Please design the front disc of the lower rolls for a three-roll ring bender: two per machine, 150 machines a year. It forms the front wall of the groove for the stock, and wide stock runs directly on its rim, which must be 165 mm across and grip.

Measured forward from the shaft's collar, the ring behind the disc ends at 63 mm, and the clamp washer, 75 mm across and 8 mm thick, must seat at 85 mm. In some stacks the disc moves inward, and a ring 72 mm across sits between it and the washer. The shaft is 40 mm (g6), with a key 12 mm wide, 3 mm proud, that ends at 84.5 mm.

At worst the disc takes half of the 57.7 kN feed force, 29 kN, and its roll's whole 265 N m. It turns both ways at 19.4 rpm, in scale and grinding dust.

Between 63 and 85 mm there is room for a bore 22 mm long. The rim is 30 mm wide all the same, because the washer sinks into a recess 8 mm deep. This gives the stock a broader track without lengthening the clamped stack. The recess is 78 mm across, so it also admits the 72 mm ring.

The key is the tight spot. 265 N m at 20 mm radius is 13.3 kN, on a flank of about 21 × 3.4 mm: 186 MPa. That pressure, and stock covered in scale, call for 42CrMo4, hardened and ground. The keyway is 12 mm wide and runs through from the recess's floor, so it can be broached.

The disc is turned, and its rim is knurled before hardening to grip the stock; the knurl is drawn plain. The front edge of the rim has a 3 mm radius, the groove edge a 0.5 mm chamfer.

The part in build123d (millimetres):

```python
"""Lower outer disc. Its front face, with the washer's recess, lies at z = 0, and z runs back toward the shaft's collar. Its rim is knurled to grip the stock; the knurl is drawn plain"""

import math
from build123d import *

def sin(degrees):
    return math.sin(math.radians(degrees))


def cos(degrees):
    return math.cos(math.radians(degrees))


RIGHT = (1, 0, 0)
REAR = (0, 1, 0)
UP = (0, 0, 1)
ORIGIN = (0, 0, 0)
CUT = Mode.SUBTRACT
KEYS = {12: (4, 4, 2.5, 1.8), 19: (6, 6, 3.5, 2.8), 24: (8, 7, 4, 3.3), 30: (8, 7, 4, 3.3), 35: (10, 8, 5, 3.3),
        40: (12, 8, 5, 3.3), 50: (14, 9, 5.5, 3.8)}  # DIN 6885: width, height, depth in shaft, depth in hub
KEY_CORNER = 0.5
LOWER_D = 165
LOWER_SEAT = 40
OUTER_T = 30
CLAMP_T = 8
RECESS_D = 78


def at(point, axis=UP, x_dir=None):
    """The place at a point whose z runs along axis."""
    return Location(Plane(origin=point, x_dir=x_dir or (UP if abs(Vector(axis).Z) < 1e-6 else RIGHT if abs(Vector(axis).X) < 1e-6 else REAR), z_dir=axis))


def outline(points, plane=Plane.XZ):
    """A polygon; on Plane.XZ it is a half section to revolve about z."""
    with BuildSketch(plane) as sketch:
        Polygon(*points, align=None)
    return sketch.sketch


def ring(bore, d, z0, z1, edge=0.0):
    """Half section of a ring, with its outer edges chamfered."""
    r = d / 2
    rim = [(r - edge, z0), (r, z0 + edge), (r, z1 - edge), (r - edge, z1)] if edge else [(r, z0), (r, z1)]
    return outline([(bore / 2, z0), *rim, (bore / 2, z1)])


def rounded(width, height, radius, plane=Plane.XY, centre=(0, 0)):
    with BuildSketch(plane) as sketch:
        with Locations(centre):
            RectangleRounded(width, height, radius)
    return sketch.sketch


def holes(starts, along, *section):
    """Holes of one half section, (diameter, depth) from the mouth inward."""
    face = Face(Wire.make_polygon([ORIGIN, *((d / 2, 0, z) for d, z in section)]))
    with Locations(*[at(start, along) for start in starts]):
        add(Solid.revolve(face, 360, Axis.Z), mode=CUT)


def circles(part, *places):
    """The part's round edges about z at these (diameter, z)."""
    return part.edges().filter_by(GeomType.CIRCLE).filter_by(lambda edge: any(abs(2 * edge.radius - d) + (edge.arc_center - Vector(0, 0, z)).length < 0.002 for d, z in places))


def keyed_bore(d, z0, z1, turns=(0,), mouths=(1, 1)):
    """H7 bore with chamfered mouths, and a DIN 6885 keyway on +x, or at each of these turns from there."""
    (low, high), length, floor = mouths, z1 - z0, d / 2 + KEYS[d][3]
    holes([(0, 0, z0)], UP, (d + 2 * low, 0), (d, low), (d, length - high), (d + 2 * high, length), (0, length))
    for turn in turns:
        extrude(rounded(floor, KEYS[d][0], KEY_CORNER, Plane((0, 0, z0), polar(1, turn), UP), (floor / 2, 0)), length, dir=UP, mode=CUT)


def polar(radius, degrees):
    return Vector(radius * cos(degrees), radius * sin(degrees))


d = LOWER_D
seat = LOWER_SEAT

with BuildPart() as part:
    revolve(ring(seat, d, 0, OUTER_T), Axis.Z)
    fillet(circles(part, (d, 0)), 3)
    chamfer(circles(part, (d, OUTER_T)), 0.5)
    holes([ORIGIN], UP, (RECESS_D + 1, 0), (RECESS_D, 0.5), (RECESS_D, CLAMP_T), (0, CLAMP_T))
    fillet(circles(part, (RECESS_D, CLAMP_T)), 0.8)
    keyed_bore(seat, CLAMP_T, OUTER_T)

result = part.part
```
